Every arm of our folding spray drone ends in a navigation lamp. Design the clear piece that covers the light and closes the arm's end.

It enters a round opening 40 mm in diameter and 13 mm deep, formed by two castings that close on it; sealant fills the joint. Use only the first 5 mm of the depth: the lamp's lead comes in through a 5 mm hole in the opening's side, centred 9 mm from the castings' end face. Inside it goes a round lamp board, 34 mm in diameter and 1.6 mm thick, with LEDs facing outward and its wires behind. The board's back should stand 3 mm outside the castings' end face.

When the arms are folded, the next hinge leaves a space 24 mm long, from that end face, and 46 mm across. With the propellers folded in, the lamp is the first thing to hit a doorpost, and it sees sunlight, spray and rinsing. Quantity: 4,800 a year.

It must be clear and take knocks, so I injection mould it in polycarbonate; acrylic would crack at the arm's tip. The grade must be UV-stabilised, as sunlight turns plain polycarbonate yellow and brittle. Solvents in some crop sprays can craze it too, so moulded lenses must first be wetted with the sprays in use and watched for cracks.

The piece is a cup, 21 mm long outside the castings and 44 mm across its ribs. A 5 mm spigot, 39.8 to 39.9 mm in diameter, drops into the 40 mm opening. The wider cup behind it seats on the end face, and the castings close round the spigot in its sealant.

A small ledge inside, 4.6 mm beyond the end face, stops the board's front, so its back stands at 3 mm as asked. The board is glued against it from the open side before the lens goes on the arm. The end wall is 2.2 mm thick, with 12.7 mm between board and wall for the LEDs.

Ten ribs, 2.2 mm wide, run down the side and over the edge, and a low ring joins the end face. All taper toward the tip, so the mould opens straight along the arm with no slides.

CAD program (CadQuery, mm):

```python
"""Lamp lens. Navigation lamp at the arm's tip; its spigot lies between the two castings, bedded in sealant. z = 0 is their end face, and z points outward."""

import cadquery as cq

TUBE_D = 40


def outline(corners):
    """A sketch through corners (u, v) or (u, v, radius)."""
    points = [c[:2] for c in corners]
    sketch = cq.Sketch().polygon(points + points[:1])
    for u, v, radius in (c for c in corners if len(c) > 2):
        sketch = sketch.reset().vertices(cq.selectors.NearestToPointSelector((u, v, 0))).fillet(radius)
    return sketch.reset()


def turned(profile):
    """Revolves a profile of (radius, position) about the z axis."""
    return cq.Workplane("XZ").placeSketch(outline(profile)).revolve(360, (0, 0, 0), (0, 1, 0))


LENS_D = 44
LENS_LENGTH = 21
LENS_SPIGOT = 5
LAMP_BOARD_D = 34
LAMP_BOARD_Z = 3

r, board = LENS_D / 2, LAMP_BOARD_D / 2
lens = turned([(board + 0.5, -LENS_SPIGOT), (TUBE_D / 2 - 0.1, -LENS_SPIGOT), (TUBE_D / 2 - 0.05, 0), (r - 1.5, 0), (r - 3, LENS_LENGTH - 1.5, 3),
               (0, LENS_LENGTH - 1.5),
               (0, LENS_LENGTH - 3.7), (board - 1.2, LENS_LENGTH - 3.7, 1.5), (board - 0.8, LAMP_BOARD_Z + 1.6), (board + 0.1, LAMP_BOARD_Z + 1.6)])

flute = outline([(9, LENS_LENGTH - 2), (9.3, LENS_LENGTH), (r - 1, LENS_LENGTH, 3), (r, 0), (r - 2.5, 0), (r - 3.6, LENS_LENGTH - 2.5)])
wedge = cq.Workplane("XY").center(LENS_D / 2, 0).rect(LENS_D, 2.2).extrude(LENS_LENGTH, taper=1)
rib = cq.Workplane("XZ").placeSketch(flute).extrude(2, both=True).intersect(wedge)
for i in range(10):
    lens = lens.union(rib.rotate((0, 0, 0), (0, 0, 1), i * 36))

lens = lens.union(turned([(8.2, LENS_LENGTH - 2), (8.5, LENS_LENGTH - 0.3), (9.7, LENS_LENGTH - 0.3), (10, LENS_LENGTH - 2)]))

result = lens
```
